- Upright tail fin of a toy jet quadcopter, one on each tailplane. It is decoration, but children will lift the aircraft by it.
- The tailplane is soft foam, 6 mm thick. Datum: its top face, z up, x forward from the middle of the aircraft.
- The foam has a slot right through it, x −77.05 to −65.95, 5.9 mm wide.
- A plate, 1.1 mm thick, lies flush in the underside. Its plug, 9.1 x 3.9 mm and 3.5 mm long, reaches up into the slot and must find a socket there.
- Room above the foam: 30 mm, set by the carton.
- The aircraft weighs 58 g, so mass matters.
- 200,000 a year, from straight-opening tools.

A fin glued only to the face of soft foam could tear its surface off when the aircraft is lifted. This one runs on through the slot as a hollow keel, 11 mm long and 4.9 mm deep, which ends where the plate begins. The plate's plug fits inside it, so the foam is held between fin and plate.

It is injection moulded in ABS, which takes solvent cement. The blade is 22 mm high and tapers from 33 to 14 mm in length and from 5.8 to 2.8 mm in thickness, so it leaves the tool freely. Everything is hollowed from below to side walls of about 0.95 mm, which saves mass and avoids sink marks except at the cross rib. This rib spans the blade above the keel's front wall and carries load from one to the other. It is 0.95 mm thick at its foot and 1.35 mm at the top, where under 0.6 mm would suit such walls, so a faint sink line can show on each side of the blade; a fine texture in the tool makes it less visible. The top edge is rounded at 0.7 mm.

The part in CadQuery (millimetres):

```python
"""Fin. Hollow from below; behind a cross rib its walls run on through the foam as a keel."""

import math
import cadquery as cq

RIB_DRAFT = math.tan(math.radians(0.55))
WING_T = 6
WALL = 1.1  # thickness of the plate under the keel
FIN_ROOT = (-77, -44)
FIN_TIP = (-73, -59)
FIN_ROOT_T = 5.8
FIN_TIP_T = 2.8
FIN_H = 22
FIN_WALL = 0.95
KEEL_FRONT = -66
KEEL_DEPTH = WING_T - WALL


def outline(rear, front, half, r, z=0, grow=0, corners=None):
    """A face at height z with rounded corners, its sides moved outward by grow."""
    return (
        cq.Sketch()
        .rect(front - rear + 2 * grow, 2 * (half + grow))
        .vertices(corners)
        .fillet(r + grow)
        .moved(cq.Location(((rear + front) / 2, 0, z)))
    )


def fin_section(z, inset=0):
    f = z / FIN_H
    half = (FIN_ROOT_T + f * (FIN_TIP_T - FIN_ROOT_T)) / 2 - inset
    rear, front = (a + f * (b - a) for a, b in zip(FIN_ROOT, FIN_TIP))
    return outline(rear + inset, front - 1.25 * inset, half, 0.9 - 0.6 * inset, z)


def keel_outline(z, grow):
    return outline(FIN_ROOT[0], KEEL_FRONT, FIN_ROOT_T / 2, 0.9, z, grow)


def keel_room(z, grow):
    rear, front, half, r = FIN_ROOT[0] + FIN_WALL, KEEL_FRONT - FIN_WALL, FIN_ROOT_T / 2 - FIN_WALL, 0.9 - 0.6 * FIN_WALL
    return outline(rear, front, half, r, z, grow, corners="<X")


rib_top = FIN_WALL / 2 + FIN_H * RIB_DRAFT
rib = (
    cq.Workplane("XZ", origin=(KEEL_FRONT - FIN_WALL / 2, 0, 0))
    .polyline([(FIN_WALL / 2, 0), (rib_top, FIN_H), (-rib_top, FIN_H), (-FIN_WALL / 2, 0)])
    .close()
    .extrude(FIN_ROOT_T, both=True)
)
room = (
    cq.Workplane()
    .placeSketch(fin_section(0, FIN_WALL), fin_section(FIN_H - 1.4, FIN_WALL))
    .loft(ruled=True)
    .cut(rib)
)

keel_hollow = (
    cq.Workplane()
    .placeSketch(keel_room(0, 0), keel_room(-KEEL_DEPTH, KEEL_DEPTH * RIB_DRAFT))
    .loft(ruled=True)
)
keel = (
    cq.Workplane()
    .placeSketch(
        keel_outline(0, 0),
        keel_outline(0.6 - KEEL_DEPTH, -KEEL_DEPTH * RIB_DRAFT),
        keel_outline(-KEEL_DEPTH, -0.35),
    )
    .loft(ruled=True)
    .cut(keel_hollow)
)

fin = (
    cq.Workplane()
    .placeSketch(fin_section(0), fin_section(FIN_H))
    .loft(ruled=True)
    .faces(">Z")
    .edges()
    .fillet(0.7)
    .cut(room)
    .union(keel)
)

result = fin
```
